Behind the sensing tip of each gripper finger, objects are held by a soft pad, and one shape must serve both the left and the right finger, turned over: 1,600 a year, for indoor use. From the finger's pivot, with x outward and y rearward, the finger offers a bonding face at x −3.3 from y −84.5 to −35, which then curves inward to x −8 at y −21.6, with half-round pegs of 2.4 mm centred on x −3.3 at y −74.4, −54.9 and −35.4; further forward, finger and tip stand out to x −7.5, and the tip's gel begins at y −102.6. The opposite pad must not be touched when the jaws shut, which limits the pad to a line from x −18.1 at y −21.6 to x −10.7 at y −102.4; the finger is 22 mm high there, and the rated grip presses an object at y −41 with 54 N, a hard squeeze with four times as much.

To yield round an object and recover, the pad is moulded in TPU and given room to deform. Rows of through holes, 2.5 mm across at 3.9 mm pitch and staggered from row to row, let the face sink in; where the pad is thin they shrink to 1.6 mm or are left out.

The two halves of its 19.2 mm of height mirror each other, so the pad fits either finger when turned over. It also suits a mould parted at half height, in which each half carries short pins, 9.6 mm long, for the holes. Without draft the TPU would cling to pins and cavity, so walls, grooves and holes have 0.5° from half height toward each end. There the outline draws in by 0.08 mm, which the bond fills along the finger, and the holes widen by 0.17 mm across. At least 0.48 mm is left between a hole and a groove, and the pad still fits either finger and its pegs.

The gripping face is a wave with crests at y −82.5 and −41.2. They reach x −11.9 and −14.5, and stay 0.6 and 1.8 mm inside the limit. Small grooves about 3.3 mm apart run up the face. The row of holes next to the finger opens onto it, and three of these take the pegs with at least 0.05 mm to spare all round, which places the pad while the bond sets.

The model, in FreeCAD:

```python
"""Pad."""

import math

import FreeCAD as App
import Part
from FreeCAD import Vector

BEAM_IN, NOSE_Y = -3.3, -84.5
PAD_H = 19.2
PAD_DRAFT = 0.5  # degrees, from half height, where the mould parts, toward each end
PAD_END = -21.6
PAD_FRONT = -102.4
PAD_RIB_PITCH = 3.3
PAD_GROOVE_D = 1.4
PAD_FACE = [(-9.3, PAD_FRONT), (-9.7, -96), (-10.2, -89.5), (-11.4, -86), (-11.9, -82.5), (-11.1, -77.8), (-9.4, -72.3), (-8.4, -66.7),
            (-8.3, -61), (-8.8, -56.5), (-10.5, -50.4), (-13.2, -44.6), (-14.5, -41.2), (-12.6, -37.7), (-9.8, -34.3), (-8.3, -30), (-8.4, -26), (-9.6, PAD_END)]
CELL_PITCH, CELL_FIRST, CELL_D, SMALL_CELL_D, CELL_WEB = 3.9, -82.2, 2.5, 1.6, 0.8
CELL_ROWS = (BEAM_IN, -6.2, -9.2, -12.1)
TIP_IN = -7.4

FACE = Part.BSplineCurve()
FACE.interpolate([Vector(x, y, 0) for x, y in PAD_FACE])
FACE_LENGTH = FACE.length()
DRAWN_IN = PAD_H / 2 * math.tan(math.radians(PAD_DRAFT))  # by the draft, at the pad's ends


def face_at(u, outward):
    """The point at that fraction of the face's length, moved square to the face."""
    point, along = FACE.getD1(FACE.parameterAtDistance(u * FACE_LENGTH, FACE.FirstParameter))
    along.normalize()
    return point + Vector(-along.y, along.x, 0) * outward


def pad_blank(inset=0.0):
    """The pad seen from above, without grooves and cells, drawn in by that much."""
    first, last = inset / FACE_LENGTH, 1 - 1.5 * inset / FACE_LENGTH  # the face meets its rear end aslant
    wave = [face_at(first + (last - first) * k / 80, -inset) for k in range(81)]
    side, step = TIP_IN - 0.1 - inset, NOSE_Y + inset
    face = Part.BSplineCurve()
    face.interpolate(Points=wave, Parameters=[float(k) for k in range(81)])

    # The finger's inner side, with its rounded bend
    bend = Vector(BEAM_IN - inset, -30 - inset / 4, 0)  # the shift along y draws in the bend as well
    radius = 20
    lean = math.atan2(BEAM_IN + 9.5, -19 + 30)
    centre = bend - Vector(radius, radius * math.tan(lean / 2), 0)
    low, middle, high = [centre + Vector(math.cos(a), math.sin(a), 0) * radius for a in (0, lean / 2, lean)]
    rear = Vector(bend.x - (wave[-1].y - bend.y) * math.tan(lean), wave[-1].y, 0)

    edges = [face.toShape(),
             Part.makeLine(wave[-1], rear),
             Part.makeLine(rear, high),
             Part.Arc(high, middle, low).toShape()]
    corners = [low, Vector(low.x, step, 0), Vector(side, step, 0), Vector(side, wave[0].y, 0), wave[0]]
    edges += [Part.makeLine(a, b) for a, b in zip(corners, corners[1:])]
    return Part.Wire(edges)


def pad_openings():
    """Grooves in the face, and rows of cells that let it give: their middles, by diameter at half height."""
    count = round(FACE_LENGTH / PAD_RIB_PITCH)
    openings = {PAD_GROOVE_D: [face_at(k / count, 0.15) for k in range(1, count)], CELL_D: [], SMALL_CELL_D: []}
    face_edge = FACE.toShape()
    face_points = [face_at(j / 200, 0) for j in range(201)]
    for row, x in enumerate(CELL_ROWS):
        for k in range(15):
            at = Vector(x, CELL_FIRST + (k + row % 2 / 2) * CELL_PITCH, 0)
            inside = min(face_points, key=lambda p: abs(p.y - at.y)).x < x
            room = face_edge.distToShape(Part.Vertex(at))[0] - PAD_GROOVE_D / 2 + 0.15 - CELL_WEB
            if inside and 2 * room >= SMALL_CELL_D - 0.3 and at.y < -28 - 3 * (row == 0):
                openings[CELL_D if 2 * room >= CELL_D - 0.3 else SMALL_CELL_D].append(at)
    return openings


# the upper half, then its mirror image
top = pad_blank(DRAWN_IN)
top.translate(Vector(0, 0, PAD_H / 2))
half = Part.makeLoft([pad_blank(), top], True, True)
cones = []
for d, places in pad_openings().items():
    for at in places:
        cone = Part.makeCone(d / 2, d / 2 + DRAWN_IN, PAD_H / 2, at)
        if d == PAD_GROOVE_D:
            cone.rotate(at, Vector(0, 0, 1), 180)  # keeps the cone's seam out of the groove
        cones.append(cone)
half = half.cut(cones)
pad = half.fuse(half.mirror(Vector(0, 0, 0), Vector(0, 0, 1)))

result = pad
Part.show(result)
```
